Please design the beam that ties a robot's middle leg to the spine of its welded frame. There are two per machine, four a year.

Measure x outward from the machine's centre. The inner end meets the spine's flat side at x = 20, the outer end the side beam's inner face at x = 288. Both neighbours are tubes 80 high and 40 wide, with their middles level with this beam's.

At worst the leg's foot pushes up with 2,000 N at x = 1,121, and outward with 500 N at 284 mm below the beam's middle. In walking, the frame shares the load. Take a moment swing of 0.85 kN m at the inner weld, repeated for the machine's life. That weld goes through the beam's full wall, is ground flush and has a fatigue limit of 33 MPa.

The leg's harness is drawn in through the beam with its inner plug on, which is 18 × 17.5 × 7. Keep the mass down.

Fatigue at the inner weld sets the wall. On an 80 × 40 tube the 0.85 kN m swing gives 38 MPa with a 6 mm wall, over the 33 allowed. With 8 mm the section modulus is about 26.6 cm³ and the swing 32 MPa. That is a thin margin, to be confirmed by test.

The rare worst case is easier: 2,000 × 1.10 + 500 × 0.284 = 2.34 kN m, or 88 MPa even if this beam carries it alone. S355 has ample reserve.

The tube is sawn square to 268 mm. Both ends are then bevelled by grinder, which the program does not draw: the 33 MPa holds only for a weld through the full 8 mm. The tube's inside is 24 mm wide, so the 18 mm plug passes. Two windows, 90 × 40 with round ends, go through both side walls. They save about 0.8 kg, a quarter of the beam, and let a fitter guide the harness. They lie round the neutral axis, keep the flanges whole, and stop 27 mm from the inner weld and 36 mm from the outer.

The part in CadQuery (millimetres):

```python
"""Cross beam."""

import cadquery as cq

TUBE_W, TUBE_H = 40, 80
HEAVY_WALL = 8  # side beams, cross beams and braces: a loaded stride swings their welds by 32 MPa nominal, under the fatigue limit of category 45
TUBE_R = 10  # outer corners
FRAME_X = 328
WINDOW_H = 40
CROSS_WINDOWS = ((92, 90), (207, 90))


def tube(height, wall, start, end):
    """Rectangular tube along x."""
    length = end - start
    stock = (
        cq.Workplane("XY", origin=(start, 0, 0))
        .box(length, TUBE_W, height, centered=(False, True, True))
        .edges("|X")
        .fillet(TUBE_R)
    )
    bore = (
        cq.Workplane("XY", origin=(start, 0, 0))
        .box(length, TUBE_W - 2 * wall, height - 2 * wall, centered=(False, True, True))
        .edges("|X")
        .fillet(TUBE_R - wall)
    )
    return stock.cut(bore)


CROSS_CUT = (TUBE_W / 2, FRAME_X - TUBE_W)

beam = tube(TUBE_H, HEAVY_WALL, *CROSS_CUT)
for x, length in CROSS_WINDOWS:
    window = cq.Workplane("XZ").center(x, 0).slot2D(length, WINDOW_H).extrude(TUBE_W, both=True)
    beam = beam.cut(window)

result = beam
```
